Job: close a quadcopter's rear arm from below and stand on the ground. Left and right arms are mirror images, and one piece should serve both: 60,000 a year.

Origin: the arm's hinge axis, at its underside; x outward, z up, mm.

- The arm's walls are 7 apart inside as far as x56, and 9.8 at x68. A 1.6 wide rib fills the middle to x13.4.
- Motor pod at x73: Ø17.8 outside, Ø15.5 inside.
- Screw bosses with 1.1 pilots: (21,0) and (59,0), ending at z2.3; (75.6,±4.4), ending at z1.1.
- The arm's tip has a six-sided cap, x80.2 to 89.8, 9.4 wide at x84.6. Its underside is at z6.25 to x82, then falls 0.46 per mm.
- Lamp board 15 × 5.4 × 0.8 at x41.7, underside z1.9, two Ø1.5 holes 11.6 apart; it shines down through a 5 × 2.4 window.
- Ground at z−6.8. One foot may take the whole weight, 1.8 N.

Everything here is symmetrical about the arm's middle, so one ABS moulding fits both sides and saves a mould.

A 1.1 mm plate lies between the arm's walls with 0.1 mm of play a side and is slotted round the root rib. Under the motor it becomes a shallow dish that fits into the pod, and this locates the outer end. Four screws sit in wells, and their heads bear on plastic backed by the arm's bosses.

The foot is six-sided like the cap above it and tapers down to the ground. It is hollow with 1.1 mm walls. A round of 3 mm joins its inner face to the dish. With a sharp corner inside the hollow, the plastic there would be about 2.6 mm thick and would sink, so that inner corner has a round of 4.1 mm about the same centre, which leaves an even 1.1 mm. This inner round is only about 3 mm wide, so that the sides of the joint keep 1.1 mm too; as wide as the 4.6 mm opening above it, it would leave them about 0.3 mm.

The lamp needs more depth than the plate gives. A housing 20.5 mm long therefore stands 1.3 mm below the arm, with sloped ends, two pinned posts for the board and the window's slot in its floor.

The model, in CadQuery:

```python
"""Rear foot."""

import math
import cadquery as cq

WALL = 1.1  # shell wall
DRAFT = 0.6  # ribs, bosses and cores
PLAY = 0.1  # a side, between mouldings that fit or run
LEAD_IN = 0.3
SCREW_HIGH, SCREW_CLEAR, SCREW_WELL = 1.15, 1.6, 3.1  # head height, clearance hole and head room of the small screw
SEAT = 1.2  # with SPIGOT_H, sets how far a clearance hole runs on from the head's seat
ARM_L = 73
ARM_HALF = 4.6
RING_H = 6.9
SPIGOT_H = 1.9
SPINE_T, SPINE_END = 1.6, 13.4  # rib in an arm's root
POD_R = 8.9
POD_H = 7.4
BEAM = [(0, ARM_HALF, 6.4, 4, RING_H), (13.4, ARM_HALF, 6.4, 4, RING_H), (15.4, ARM_HALF, 7.3, 3.2, 8.7), (18, ARM_HALF, 7.7, 2.9, 9.4),
        (56, ARM_HALF, 5.8, 2.9, 7.4), (62, 5, 5.1, 2.9, 7.2), (68, 6, 4, 2.9, 7)]
COVER_T, COVER_START, COVER_SCREWS = WALL, 7, (21, 59)
LEG_SCREW = (2.6, 4.4)  # two screws beside the leg, from the motor's axis
DISH_H, DISH_R, DISH_RIM = 1.6, 7.4, 0.9  # the dish under a pod keeps a rim
BUMP_L, BUMP_H, BUMP_RAMP = 20.5, 1.3, 1.9
LAMP_WINDOW, LAMP_BOARD, LAMP_PINS, LAMP_Z, PIN_D = (5, 2.4), (15, 5.4, 0.8), 11.6, 1.9, 1.4
CAP_FROM, CAP_SLOPE = 9, 0.46  # the slanted cap over the leg, measured from the motor's axis
REAR_LEG = [(7, 7.2, 2.9, 11.6, 4.7, 16.8, 2.7), (-2, 8.2, 2.7, 11.6, 4.55, 16.7, 2.6), (-6.8, 8.6, 2.4, 11.6, 4.2, 16.1, 2.3)]
HINGE_Z, LAMP, BLEND = 6.8, 41.7, 3


def slope(angle):
    return math.tan(math.radians(angle))


def rectangle(x0, x1, y0, y1, radius=0):
    return [(x0, y0, radius), (x1, y0, radius), (x1, y1, radius), (x0, y1, radius)]


def shifted(points, gaps):
    """The counter-clockwise outline with each side moved inward by its gap."""
    ways = [cq.Vector(b[0] - a[0], b[1] - a[1], 0).normalized() for a, b in zip(points, [*points[1:], points[0]])]
    moved = []
    for k, (x, y, radius) in enumerate(points):
        p, q, g, h = ways[k - 1], ways[k], gaps[k - 1], gaps[k]
        move = (q * g - p * h) * (1 / p.cross(q).z)
        r = max(radius - min(g, h), 0.3) if radius else 0
        moved.append((x + move.x, y + move.y, r))
    return moved


def outline(points, z):
    """A closed wire at height z through points (x, y, corner radius)."""
    spots, corners = [cq.Vector(x, y, z) for x, y, _ in points], []
    for k, p in enumerate(spots):
        a, b = (spots[k - 1] - p).normalized(), (spots[(k + 1) % len(spots)] - p).normalized()
        r, half = points[k][2], a.getAngle(b) / 2
        if r:
            reach = r / math.tan(half)
            corners.append((p + a * reach, p + (a + b).normalized() * (r / math.sin(half) - r), p + b * reach))
        else:
            corners.append((p,))
    edges = []
    for corner, following in zip(corners, [*corners[1:], corners[0]]):
        if len(corner) == 3:
            edges.append(cq.Edge.makeThreePointArc(*corner))
        edges.append(cq.Edge.makeLine(corner[-1], following[0]))
    return cq.Wire.assembleEdges(edges)


def is_flat(face):
    normal, start = face.normalAt(), face.Vertices()[0].Center()
    return all(abs((edge.positionAt(t) - start).dot(normal)) < 1e-6 for edge in face.Edges() for t in (0, 0.5, 1))


def flat(face):
    """The plane face between the corners of a straight-sided face."""
    sides = [cq.Edge.makeLine(*(v.Center() for v in edge.Vertices())) for edge in face.Edges()]
    return cq.Face.makeFromWires(cq.Wire.assembleEdges(sides))


def ruled(wires):
    """A straight loft whose flat sides are true planes."""
    faces = cq.Solid.makeLoft(wires, True).Faces()
    shell = cq.Shell.makeShell([flat(f) if f.geomType() == "BSPLINE" and is_flat(f) else f for f in faces])
    return cq.Workplane(obj=cq.Solid.makeSolid(shell))


def faceted(points, levels, leans):
    """The solid whose plan at levels[0] is given and whose sides lean inward to levels[1].
    leans: one angle, or a list with an angle for each side."""
    leans = leans if isinstance(leans, list) else [leans] * len(points)
    gaps = [abs(levels[1] - levels[0]) * slope(lean) for lean in leans]
    return ruled([outline(points, levels[0]), outline(shifted(points, gaps), levels[1])])


def rib(x0, x1, y0, y1, root, tip, radius=0):
    """A drafted rib or pocket; the rectangle is its size at the tip."""
    return faceted(rectangle(x0, x1, y0, y1, radius), (tip, root), -DRAFT)


def turned(at, side):
    """The profile (radius, z) turned about the upright through at."""
    return cq.Workplane("XZ").polyline(side).close().revolve(360, (0, 0, 0), (0, 1, 0)).translate((at[0], at[1], 0))


def peg(at, root, tip, d, draft=DRAFT, lead=0):
    """A drafted boss, pin or hole of diameter d at its tip, where it may have a lead-in chamfer."""
    way, r = (1 if tip > root else -1), d / 2
    end = [(r, tip - way * lead), (r - lead, tip)] if lead else [(r, tip)]
    return turned(at, [(0, root), (r + abs(tip - root) * slope(draft), root), *end, (0, tip)])


def well(at, mouth, seat):
    """The sunk room for a screw's head, and the clearance hole that leads on from its seat."""
    r, end = SCREW_WELL / 2, seat + SEAT + SPIGOT_H + 0.5
    return turned(at, [(0, mouth), (r + (seat - mouth) * slope(DRAFT), mouth), (r, seat), (SCREW_CLEAR / 2, seat), (SCREW_CLEAR / 2, end), (0, end)])


def leg_section(row, inset):
    z, inner, inner_half, wide, wide_half, tip, tip_half = row
    corners = [(inner, -inner_half, 0.6), (wide, -wide_half, 0.8), (tip, -tip_half, 0.6), (tip, tip_half, 0.6), (wide, wide_half, 0.8), (inner, inner_half, 0.6)]
    return outline(shifted([(ARM_L + x, y, r) for x, y, r in corners], [inset] * len(corners)), z)


def leg_skin(inset):
    return ruled([leg_section(row, inset) for row in REAR_LEG])


def under_cap(depth):
    """All that lies more than depth under the slanted cap at an arm's tip."""
    x, top = ARM_L + CAP_FROM, POD_H - 0.05 - depth
    points = [(0, -40), (x + 12, -40), (x + 12, top - 12 * CAP_SLOPE), (x, top), (0, top)]
    return cq.Workplane("XZ").polyline(points).close().extrude(12, both=True)


POD = (ARM_L, 0)
COVER_SEAT = SCREW_HIGH + 0.05
LEG_SCREWS = [(ARM_L + LEG_SCREW[0], s * LEG_SCREW[1]) for s in (-1, 1)]
COVER_HALF = ARM_HALF - WALL - PLAY


def bump():
    """The lamp's housing under an arm."""
    ramp = math.degrees(math.atan(BUMP_RAMP / BUMP_H))
    return faceted(rectangle(LAMP - BUMP_L / 2, LAMP + BUMP_L / 2, -COVER_HALF, COVER_HALF), (0, -BUMP_H), [1, ramp, 1, ramp])


def bump_room():
    half = BUMP_L / 2 - BUMP_RAMP - 0.3
    return rib(LAMP - half, LAMP + half, COVER_T - COVER_HALF, COVER_HALF - COVER_T, COVER_T + 1, COVER_T - BUMP_H, 0.8)


def leg_room(inset):
    floor = inset - HINGE_Z
    return leg_skin(inset).intersect(cq.Workplane(origin=(0, -9, floor)).box(100, 18, 10 - floor, centered=False))


def leg_door():
    """The opening from the pod into the hollow leg."""
    return rib(ARM_L + 4, ARM_L + 11, -2.3, 2.3, POD_H, COVER_T - DISH_H)


spigot = POD_R - WALL - PLAY - 0.05
inner = ARM_L + REAR_LEG[1][1]
x, z = inner - BLEND + 0.05, 0.05 - DISH_H - BLEND  # the blend's centre

# the round between the pod's underside and the leg
blend = (
    cq.Workplane("XZ")
    .moveTo(inner - BLEND, -DISH_H - BLEND)
    .rect(BLEND + 2, BLEND + 0.6, centered=False)
    .extrude(3, both=True)
    .cut(cq.Workplane("XZ").moveTo(x, z).circle(BLEND).extrude(4, both=True))
    .intersect(faceted(rectangle(ARM_L - 1, ARM_L + 12, -2.7, 2.7), (0, -DISH_H - BLEND), 2))
)

# rounds the corner inside, about the blend's centre; the blend keeps a full wall under it and at its sides
r = BLEND + COVER_T
bend = faceted(rectangle(ARM_L + 5, ARM_L + 10, COVER_T - 2.7, 2.7 - COVER_T), (0, z), 2).cut(
    cq.Workplane("XZ")
    .moveTo(x - 1, z - 1)
    .lineTo(x + r, z - 1)
    .lineTo(x + r, z)
    .threePointArc((x + r * math.sqrt(0.5), z + r * math.sqrt(0.5)), (x, z + r))
    .lineTo(x - 1, z + r)
    .close()
    .extrude(3, both=True)
)

boss_d = SCREW_WELL + 2 * COVER_T
bosses = [
    peg(at, COVER_T / 2 - DISH_H, COVER_T, boss_d).intersect(peg(POD, -DISH_H, COVER_T + 1, 2 * spigot - COVER_T, 0))
    for at in LEG_SCREWS
]

# the plate, which lies between the arm's walls
side = [(COVER_START, COVER_HALF), (BEAM[4][0], COVER_HALF), *((row[0], row[1] - WALL - PLAY) for row in BEAM[5:])]
plate = (
    cq.Workplane()
    .polyline([*side, *((px, -py) for px, py in reversed(side))])
    .close()
    .extrude(COVER_T)
    .cut(cq.Workplane().rect(2 * (SPINE_END + 2 * PLAY), SPINE_T + 2 * PLAY).extrude(COVER_T))
)

cover = (
    leg_skin(0)
    .intersect(under_cap(WALL + 0.05))
    .cut(peg(POD, POD_H, 0, 2 * POD_R + PLAY))
    .union(turned(POD, [(0, -DISH_H), (DISH_R, -DISH_H), (POD_R, -DISH_RIM), (POD_R, 0), (0, 0)]))
    .union(blend)
    .union(bump())
    .union(peg(POD, 0, COVER_T, 2 * spigot, lead=LEAD_IN))
    .union(plate)
)
for sx in COVER_SCREWS:
    cover = cover.union(peg((sx, 0), COVER_T / 2, COVER_SEAT + COVER_T, boss_d))
cover = (
    cover.cut(leg_room(COVER_T))
    .cut(bump_room())
    .cut(peg(POD, COVER_T + 1, COVER_T - DISH_H, 2 * (spigot - COVER_T)))
)
for boss in bosses:
    cover = cover.union(boss)
cover = cover.cut(leg_door()).cut(bend)

for s in (-1, 1):  # posts and pins for the lamp board
    at = (LAMP + s * LAMP_PINS / 2, 0)
    cover = cover.union(peg(at, COVER_T / 2 - BUMP_H, LAMP_Z, 2.4))
    cover = cover.union(peg(at, LAMP_Z, LAMP_Z + LAMP_BOARD[2] + 0.3, PIN_D, lead=0.2))

for sx in COVER_SCREWS:
    cover = cover.cut(well((sx, 0), -1, COVER_SEAT))
for at in LEG_SCREWS:
    cover = cover.cut(well(at, -DISH_H - 1, 0))

cover = cover.cut(cq.Workplane(origin=(LAMP, 0, -BUMP_H)).slot2D(*LAMP_WINDOW).extrude(COVER_T))

result = cover
```
